A servo drive with a case 60 mm wide, 184 high and 147 deep, beyond which the heat sink's fins stand 12 to the left, needs an earthed cover over its boards, put on from the front. In mm from the lower front right corner: the earthed heat sink closes the left side from 9 back, with M3 holes in its ends 57 left, 14.3 and 103.1 back; the rear plate has M3 nuts behind the right wall, 138 back, 39 and 151 up. Through the front come two power headers, 45 to 53.4 left, 57.4 and 42.4 long, centred 96.4 and 41.2 up; a small header, 7.4 to 14.7 left, 12.8 long, 113.9 up; D-subs with 38.4 and 16.3 shells and M3 screw posts 47.04 and 24.99 apart, 13.4 left, 79.4 and 34.3 up; 41 x 13 of digits, centred 30 left, 165 up; four keys, 13.3 to 44.2 left, 137.7 up; and two 3 mm lamps, 9.2 left, 145.7 and 151.8 up. The display's board is screwed on behind the front, 47 and 9 left at 176 up, and 47 and 21 left at 150 up. A film glued to the front covers the digits and keys. It hangs in a dusty cabinet. Yearly number: 4,000.

Steel earths and screens, and a folded sheet needs no mould, so I laser-cut it from 1 mm DC01, fold it and powder-coat it. Powder insulates, so the seats of the four screws into the heat sink's ends are masked and stay bare, and screws with serrated collars earth the cover there.

One blank makes the right wall, front, floor, roof and a short return on the left that meets the sink. That takes four folds. The back and the rest of the left side stay open, so the cover slides on over the finished boards. Seams of 0.4 mm let the folds close without fouling.

The header windows are 0.4 mm larger all round. Those for the D-subs are 10.6 mm wide and 3 mm longer than the socket's shell, because the cable plug's shell must enter too. One window serves all four keys, so a film can flex freely over them.

Screw holes are 3.8 mm for M3, which takes up the error of the folds. Four 4.2 mm holes in the front hold pressed-in standoffs for the display. There are no vents: most dust stays out, and the boards run warmer.

The part in FreeCAD (millimetres):

```python
"""Drive cover."""

import math

import FreeCAD as App
import Part
from FreeCAD import Vector

CASE_W, CASE_D, CASE_H, COVER_T, PLATE_T, SEAM = 60, 147, 184, 1, 1.5, 0.4
SIDE_SCREW_Y, SIDE_SCREW_Z = 138, (39, 151)
SHEET_CLEAR = 3.8  # M3 holes in folded sheet
CLINCH_HOLE = 4.2
SINK_FACE = -54
SINK_BASE = 6
SINK_FRONT = 9
FIN_PITCH = 7.4
FIN_FIRST = 10.6
KEYS = 4
KEY_FIRST = -44.2
KEY_PITCH = 10.3
KEY_Z = 137.7
KEY_WINDOW = (10.5, 3)  # height and corner radius: one window behind all keys, over which the film lies free
LAMP_X, LAMP_Z, LAMP_D = -9.2, (151.8, 145.7), 3
WINDOW, WINDOW_Z = (41, 13), 165  # for the digits; the film over the front is clear and tinted there
POLE_PITCH, LOCK_OUT, HEADER_END, HEADER = 7.5, 6.75, 3.2, (8.4, 12, 1.5)  # header: height, depth, stand-out
MAINS_POLES, MAINS_Z, MOTOR_POLES, MOTOR_Z = 6, 96.4, 4, 41.2
BUS_PITCH = 3.81
BUS_Z = 113.9
BUS_HEADER = (7.3, 9.2, 1)
DSUB_44 = (47.04, 38.4, ((15, 15.52), (15, 16.67), (14, 15.52)))  # IEC 60807: posts, shell, and for each row its contacts and the place of the first
DSUB_15 = (24.99, 16.3, ((5, 4.32), (5, 5.46), (5, 4.32)))
DSUB_WINDOW = (10.6, 3)  # it takes the plug's shell too: width, and length over the socket's shell
DSUB_44_Z = 79.4
DSUB_15_Z = 34.3
DSUB_UP = 6
BOARD_T = 1.6
SHORT_SPACER = 9
LONG_SPACER = 36
DISPLAY_POSTS = ((-47, 176), (-9, 176), (-47, 150), (-21, 150))


def fin_gap(k):
    """The middle of a gap between the heat sink's fins, measured from the front."""
    return FIN_FIRST + FIN_PITCH * (k + 0.5)


SINK_END, PORT_X, PORT_Y = CASE_D - PLATE_T, SINK_FACE - SINK_BASE / 2, (fin_gap(0), fin_gap(12))
POWER_X = SINK_FACE + SHORT_SPACER  # underside of the power board
CONTROL_X = POWER_X + BOARD_T + LONG_SPACER  # part side of the control board
DSUB_X, KEY_X = CONTROL_X - DSUB_UP, [KEY_FIRST + KEY_PITCH * k for k in range(KEYS)]


def block(x0, x1, y0, y1, z0, z1):
    return Part.makeBox(x1 - x0, y1 - y0, z1 - z0, Vector(x0, y0, z0))


def centred(at, wide, high, radius):
    return (at[0] - wide / 2, at[0] + wide / 2, at[1] - high / 2, at[1] + high / 2, radius)


def bend(centre, u, v, thick, along):
    """A right-angle bend whose inner radius is one thickness, from direction u to direction v."""
    middle = (u + v) * math.sqrt(0.5)
    outer = Part.Arc(centre + u * (2 * thick), centre + middle * (2 * thick), centre + v * (2 * thick))
    inner = Part.Arc(centre + v * thick, centre + middle * thick, centre + u * thick)
    section = Part.Wire([
        outer.toShape(),
        Part.makeLine(centre + v * (2 * thick), centre + v * thick),
        inner.toShape(),
        Part.makeLine(centre + u * thick, centre + u * (2 * thick)),
    ])
    return Part.Face(section).extrude(along)


def header_length(poles):
    return (poles - 1) * POLE_PITCH + 2 * (LOCK_OUT + HEADER_END)


BUS_LENGTH = 3 * BUS_PITCH + 1.4
DSUBS = ((DSUB_44, DSUB_44_Z), (DSUB_15, DSUB_15_Z))
DSUB_POSTS = [(DSUB_X, z + side * size[0] / 2) for size, z in DSUBS for side in (-1, 1)]


def header_windows(play, radius):
    """Openings for the three headers, in x and z."""
    windows = [(POWER_X - HEADER[0] - play, POWER_X + play, z - header_length(n) / 2 - play, z + header_length(n) / 2 + play, radius) for n, z in ((MAINS_POLES, MAINS_Z), (MOTOR_POLES, MOTOR_Z))]
    return windows + [(CONTROL_X - BUS_HEADER[0] - play, CONTROL_X + play, BUS_Z - BUS_LENGTH / 2 - play, BUS_Z + BUS_LENGTH / 2 + play, radius)]


def front_windows():
    """Limits in x and z, and corner radius."""
    shells = [centred((DSUB_X, z), DSUB_WINDOW[0], size[1] + DSUB_WINDOW[1], 1.5) for size, z in DSUBS]
    display = centred((-CASE_W / 2, WINDOW_Z), *WINDOW, 0.5)
    keys = centred((sum(KEY_X) / KEYS, KEY_Z), KEY_X[-1] - KEY_X[0] + KEY_WINDOW[0], *KEY_WINDOW)
    return header_windows(0.4, 0.5) + shells + [display, keys]


def front_holes():
    """Diameter and places, in x and z."""
    return [(LAMP_D + 1, [(LAMP_X, z) for z in LAMP_Z]), (SHEET_CLEAR, DSUB_POSTS), (CLINCH_HOLE, list(DISPLAY_POSTS))]


t, r = COVER_T, 2 * COVER_T
X, Y, Z = Vector(1, 0, 0), Vector(0, 1, 0), Vector(0, 0, 1)
low, high = t + SEAM, CASE_H - t - SEAM

sheets = [
    block(-t, 0, r, SINK_END, r, CASE_H - r),  # right wall
    bend(Vector(-r, r, r), X, -Y, t, Z * (CASE_H - 2 * r)),
    block(r - CASE_W, -r, 0, t, 0, CASE_H),  # front
    bend(Vector(r - CASE_W, r, low), -X, -Y, t, Z * (high - low)),
    block(-CASE_W, t - CASE_W, r, SINK_FRONT - SEAM, low, high),  # return to the sink
]
for z, way in ((0, 1), (CASE_H, -1)):  # floor and roof
    sheets.append(bend(Vector(-r, r, z + way * r), X, Z * -way, t, Y * (SINK_END - r)))
    sheets.append(block(-CASE_W, -r, t + SEAM, SINK_END, min(z, z + way * t), max(z, z + way * t)))
cover = sheets[0].multiFuse(sheets[1:]).removeSplitter()

# the port holes go through floor and roof
cuts = [Part.makeCylinder(SHEET_CLEAR / 2, CASE_H, Vector(PORT_X, y, 0), Z) for y in PORT_Y]
cuts += [Part.makeCylinder(SHEET_CLEAR / 2, t, Vector(-t, SIDE_SCREW_Y, z), X) for z in SIDE_SCREW_Z]
for x0, x1, z0, z1, radius in front_windows():
    window = block(x0, x1, 0, t, z0, z1)
    corners = [e for e in window.Edges if e.BoundBox.YLength > t / 2]
    cuts.append(window.makeFillet(radius, corners))
for d, places in front_holes():
    cuts += [Part.makeCylinder(d / 2, t, Vector(x, 0, z), Y) for x, z in places]

result = cover.cut(cuts)
Part.show(result)
```
